Pressing this button trips a breaker by hand, through two covers. Datum: the button's axis at the front cover's face; depths are measured inward, X across, Y up.
- Front cover: opening 4.8 mm (X) by 3.4 mm (Y), ending at depth 7. The button must not stand out of the face.
- Inner cover: guide opening 3.5 mm (X) by 4.1 mm (Y), from depth 18.5 to 22.
- Behind it, at depth 23, lies the tab of a catch. Its nearest edge is 16 mm from the catch's pivot, measured along Y. The catch lets go after about 6° and takes an estimated 20 N.
- A return spring with a 6.2 mm bore stands on the inner cover at depth 18.5 and is 10 mm long as fitted, with the button at rest.
- A hard push must not overload the catch.
- It may not fall out at either side.
- 10,000 a year.

The button carries a push of about 20 N through two guides to a catch 23 mm behind the face. I injection-mould it in glass-filled polyamide. At the end of the foot, its thinnest section, the stress is only 20 / (2.9 × 3.4) = 2 MPa.

The tip is 4.2 x 2.8 mm and ends 0.2 mm below the face. A collar of 8.6 x 7.4 mm is larger than both openings, so it keeps the button in, and the spring presses it against the front cover.

Inside the spring the shank is 4.8 x 3.7 mm. Its diagonal of 6.1 mm just fits the 6.2 mm bore and centres the spring. The foot beyond is only 3.2 mm wide, which leaves a shoulder on each side. After 3.8 mm these shoulders meet the inner cover, and it takes any harder push instead of the catch.

The foot starts 0.4 mm from the tab, so 3.4 mm of travel reaches the catch: 3.4 / 16 = 0.21 rad, or about 12°, twice what it needs.

A bare finger cannot trip it, though. The catch lets go only when the tip is 0.2 + 0.4 + 16 × tan 6° = 2.3 mm below the face, and a fingertip does not reach that far into an opening of 4.8 x 3.4 mm. So the button takes a 3 mm screwdriver, and without a mark nothing would say so. I have asked the front cover's designer for one beside the opening: the word TRIP in 3 mm letters and a screwdriver that points at the opening, all sunk 0.3 mm into the face. It takes up 22 x 4 mm and starts 4 mm to the right of the button's axis.

CAD program (FreeCAD, mm):

```python
"""Trip button. Its tip is guided in the front cover and its foot in the inner cover, on which its shoulder stops.

Z points out of the breaker, and the front cover's face is at Z = 110: a depth in the brief is 110 - Z.
"""

import math

import FreeCAD as App
import Part
from FreeCAD import Vector

DRAFT = 0.6
FRONT = 110
BUTTON_GUIDE = (88, 91.5)
BUTTON_COLLAR = (101.5, 103)
BUTTON_TRAVEL = 3.8
PIVOT_Z = 61
TRIP_TAB = (-62.5, 26)


def block(x0, x1, y0, y1, z0, z1, draft=DRAFT):
    """A block from z0 to z1, narrowing as it goes."""
    inset = abs(z1 - z0) * math.tan(math.radians(draft))
    bottom, top = (0, inset) if z1 > z0 else (inset, 0)
    # A wedge narrows along its y: turn its x, y, z to y, z, x
    solid = Part.makeWedge(y0 + bottom, min(z0, z1), x0 + bottom, x0 + top, y0 + top,
                           y1 - bottom, max(z0, z1), x1 - bottom, x1 - top, y1 - top)
    solid.Placement = App.Placement(Vector(0, 0, 0), App.Rotation(Vector(1, 1, 1), 120))
    return solid


button = block(-2.1, 2.1, -1.4, 1.4, BUTTON_COLLAR[1], FRONT - 0.2).multiFuse([
    block(-4.3, 4.3, -3.7, 3.7, *BUTTON_COLLAR),
    block(-2.4, 2.4, -1.85, 1.85, BUTTON_COLLAR[0], BUTTON_GUIDE[1] + BUTTON_TRAVEL),
    block(-1.6, 1.6, -1.85, 1.85, BUTTON_COLLAR[0], PIVOT_Z + TRIP_TAB[1] + 0.4),
])

result = button.removeSplitter()
Part.show(result)
```
